- Turns the steered wheel of a pallet AGV from a servo gearbox, back and forth through ±90° at the wheel.
- Mates with a hardened ring gear: module 2, 20°, 90 teeth, 108 mm between centres. It is 20 mm wide, from 1 mm below the shaft's end upward.
- Sits on a 16 mm shaft, 34 mm long up to a shoulder, with a 5 × 5 × 25 mm parallel key.
- Torque at the wheel is 108 N·m rated and 220 N·m peak.
- Along the shaft there is 37 mm between the slewing ring below and the plate that carries the gearbox.
- Open gear with grease, indoors.
- It must not creep along the shaft.
- Yearly need: 200.

The centres fix the tooth count: 2 × 108 / 2 − 90 = 18. The ratio is 5, so the pinion sees 44 N·m at peak, or 2.4 kN at its 18 mm pitch radius. Over 19 mm of shared width that bends the teeth at about 210 MPa. Tempered 42CrMo4 with induction-hardened teeth suits this and the wear of an open gear.

The teeth are 22 mm wide. A 12 mm hub carries on to the full 34 mm of the shaft. At 30 mm across, the hub is just under the 31 mm root circle, so the hob runs out over it freely.

The keyway leaves 5 mm of metal under the teeth. An M5 set screw in the hub, a quarter turn from the key, stops creep. The bore is ground after hardening, which may distort it.

The model, in build123d:

```python
"""Pinion."""

from math import acos, cos, degrees, pi, radians, sin, tan
from build123d import *

LEAD = 0.5  # lead-in of bores


def polar(radius, angle, about=(0, 0)):
    return about[0] + radius * cos(radians(angle)), about[1] + radius * sin(radians(angle))


MODULE = 2
PINION_TEETH = 18
BACKLASH = 0.15
PINION_BORE, PINION_WIDTH, PINION_LENGTH, PINION_HUB, PINION_SCREW, KEY = 16, 22, 34, 30, 28, 5


def chained(runs):
    """Joins points and three-point arcs by straight lines into a face."""
    edges = []
    for run, following in zip(runs, runs[1:] + runs[:1]):
        if len(run) == 3:
            edges.append(Edge.make_three_point_arc(*run))
        if (following[0] - run[-1]).length > 1e-6:
            edges.append(Edge.make_line(run[-1], following[0]))
    face = Face(Wire(edges))
    return face if face.normal_at().Z > 0 else -face


def teeth(count):
    """An involute spur gear, 20 degrees, with a tooth on +x."""
    pitch = MODULE * count / 2
    base, root, tip = pitch * cos(radians(20)), pitch - 1.25 * MODULE, pitch + MODULE
    involute = lambda r: degrees(tan(acos(base / r)) - acos(base / r))
    half = lambda r: degrees((pi * MODULE / 2 - BACKLASH) / 2 / pitch) + involute(pitch) - involute(max(r, base))
    low = max(root, base)
    runs = []
    for k in range(count):
        for way, radii in ((-1, (low, (low + tip) / 2, tip)), (1, (tip, (low + tip) / 2, low))):
            flank = [[Vector(*polar(r, 360 * k / count + way * half(r))) for r in radii]]
            foot = [[Vector(*polar(root, 360 * k / count + way * half(root)))]] if low > root else []
            runs += foot + flank if way < 0 else flank + foot
    return chained(runs)


def rims(builder, diameter):
    """The round edges of that diameter."""
    return [e for e in builder.edges().filter_by(GeomType.CIRCLE) if abs(e.radius - diameter / 2) < 1e-4]


ON_Z = (Align.CENTER, Align.CENTER, Align.MIN)
CUT = Mode.SUBTRACT

with BuildPart() as pinion:
    with BuildSketch():
        add(teeth(PINION_TEETH))
    extrude(amount=PINION_WIDTH)
    Cylinder(PINION_HUB / 2, PINION_LENGTH, align=ON_Z)
    Hole(PINION_BORE / 2)
    chamfer(rims(pinion, PINION_BORE), LEAD)
    Box(PINION_BORE / 2 + 2.3, KEY, PINION_LENGTH, align=(Align.MIN, Align.CENTER, Align.MIN), mode=CUT)
    with Locations(Location((0, 0, PINION_SCREW), (90, 0, 0))):
        Cylinder(2.5, PINION_HUB, align=ON_Z, mode=CUT)

result = pinion.part
```
